An M6 socket screw, with a 10 mm head and about 9 kN of tension, pulls a pinion onto a 20 mm shaft, and this part passes the screw's force to the pinion. It lies in the pinion's 26 mm recess on a flat floor around the 20 mm bore, with the shaft's end 0.5 mm below that floor, so it is unsupported in the middle and must not dish, or the screw would lose its tension; 3,000 are needed a year, for dusty workshops.

The washer is a small bridge: loaded under the screw head, at about 4 mm radius, and held at its rim, at about 11 mm. Thickness decides it.

Across a diameter the bending moment is 9,000 N / π × 7 mm = 20 Nm. At 6 mm thick the section between the 6.6 mm hole and the 25 mm rim has 110 mm³ of section modulus, so the stress is about 180 MPa, which C45 bears without yielding. At 3 mm it would be four times that, and the washer would dish.

The 25 mm outside drops into the 26 mm recess and leaves a seat 2.5 mm wide around the bore. The hole is the normal clearance for M6.

A plain ring this thick is simply turned and parted from bar, then tumbled and blackened.

The part in OpenSCAD (millimetres):

```openscad
// End washer.

$fn = 96;

eps = 0.01;

bore = 6.6;     // clearance for M6
outside = 25;
width = 6;

difference() {
    cylinder(d = outside, h = width);
    translate([0, 0, -eps])
        cylinder(d = bore, h = width + 2 * eps);
}
```
